Wet gloves, splashes and 70% ethanol meet this front housing of a bench control panel, pressed with 5 N and made 3,000 times a year. From the centre of a clear sheet of 112 × 86 × 1 mm, which lies flush in the front on 0.2 mm film: a 63 × 33 mm display sits 20.5 mm above, 1.4 mm deep; the 7 mm bush of a knob's shaft, 19.5 mm below, ends 2 mm proud, amid an 11.2 mm hole in sheet and film; and springs that sense a finger end 2.8 mm deep at ±34 mm, 16.5 and 32.5 mm below. A 113 × 94 mm circuit board, centred 3 mm below, lies 9.5 mm deep, held by 2.9 mm screws at ±51 mm: two 38 mm above that end 3.6 mm deep, and two 46 mm below that end 2.2 mm deep and also fix the case in a cradle 121 mm wide.

The front has to keep liquid out and still let a finger be sensed through it. ABS is moulded into an open-backed box of 120 × 100 × 16 mm with 2 mm sides, bosses included.

The front wall is 2.8 mm thick. A recess of 112.4 × 86.4 × 1.2 mm takes sheet and film, and leaves 1.6 mm of unbroken wall over the springs, so the keys need no holes. The display has a 63.6 × 33.6 mm opening, which the sheet covers.

The shaft's hole can't be covered. A kerb 10.6 mm across stands 2 mm above the face round this 8 mm hole, so liquid on the face runs past it.

Four 6.2 mm bosses end 9.5 mm deep and carry the board. Their pilot holes are 7 mm deep at the top and 8 mm at the foot, to suit the longer screws there. The lower pair lies below the sheet's recess, where the wall has its full thickness.

CAD program (build123d, mm):

```python
"""Case."""

from math import radians, tan
from build123d import *

DRAFT, WALL = 0.6, 2.2
INSIDE_R = WALL / 2
PILOT_D = 2.3
BOSS_D = 6.2
CASE_W, CASE_H, CASE_V, CASE_T, CASE_R, CASE_WALL, CASE_FRONT = 120, 100, -3, 16, 4.5, 2, 2.8
FACE_W, FACE_H, FACE_T, FACE_R = 112, 86, 1, 1.5
TAPE_T = 0.2
SHAFT_HOLE_D = 8
KERB_D = 10.6
KERB_H = 2
SCREEN_W = 59
SCREEN_H = 29
SCREEN_V = 20.5
DIAL_V = -19.5
MAIN_DEPTH = 9.5
TOP_SCREWS, FOOT_SCREWS = [(-51, 38), (51, 38)], [(-51, -46), (51, -46)]
UP = (Align.CENTER, Align.CENTER, Align.MIN)
CUT = Mode.SUBTRACT


def turned(*profile):
    """A solid of revolution about z."""
    with BuildPart() as p:
        with BuildSketch(Plane.XZ):
            Polygon(*profile, align=None)
        revolve(axis=Axis.Z)
    return p.part


def ring(bore, d, z0, z1):
    return turned((bore / 2, z0), (d / 2, z0), (d / 2, z1), (bore / 2, z1))


def spindle(outline, *grooves):
    with BuildPart() as p:
        add(turned((0, outline[0][1]), *outline, (0, outline[-1][1])))
        for r, z0, z1 in grooves:
            add(ring(2 * r, 50, z0, z1), mode=CUT)
    return p.part


def pin(d, length, draft=DRAFT):
    """A boss or core pin: d at z = 0, and wider toward z = length."""
    return spindle([(d / 2, 0), (d / 2 + abs(length) * tan(radians(draft)), length)])


def slab(w, h, r, z0, z1, draft=1.0):
    """A rounded block: w x h at z0, and wider toward z1."""
    grow = abs(z1 - z0) * tan(radians(draft))
    with BuildPart() as p:
        for z, g in ((z0, 0), (z1, grow)):
            with BuildSketch(Plane.XY.offset(z)):
                RectangleRounded(w + 2 * g, h + 2 * g, r + g)
        loft(ruled=True)
    return p.part


def coved(room):
    """The hollow of a moulding, rounded where its walls meet its ceiling."""
    with BuildPart() as p:
        add(room)
        fillet(p.edges().group_by(Axis.Z)[-1], INSIDE_R)
    return p.part


def case_body(inset, front, back):
    return Pos(0, CASE_V) * slab(CASE_W - 2 * inset, CASE_H - 2 * inset, CASE_R - inset, back, front, -1)


with BuildPart() as p:
    add(case_body(0, 0, -CASE_T))
    fillet(p.edges().group_by(Axis.Z)[-1], 1.5)
    add(coved(case_body(CASE_WALL, -CASE_FRONT, -CASE_T)), mode=CUT)
    add(slab(FACE_W + 0.4, FACE_H + 0.4, FACE_R + 0.2, -FACE_T - TAPE_T, 1), mode=CUT)
    with Locations((0, SCREEN_V)):
        add(slab(SCREEN_W + 4.6, SCREEN_H + 4.6, 0.5, -CASE_FRONT, 0), mode=CUT)
    with Locations((0, DIAL_V, KERB_H)):  # a kerb leads spills round the shaft
        add(pin(KERB_D, -KERB_H - CASE_FRONT))
        add(pin(SHAFT_HOLE_D, -KERB_H - CASE_FRONT), mode=CUT)
    with Locations((0, 0, -MAIN_DEPTH)):
        with Locations(*TOP_SCREWS, *FOOT_SCREWS):
            add(pin(BOSS_D, MAIN_DEPTH - CASE_FRONT))
        for places, depth in ((TOP_SCREWS, 7), (FOOT_SCREWS, 8)):
            with Locations(*places):
                Cylinder(PILOT_D / 2, depth, align=UP, mode=CUT)

result = p.part
```
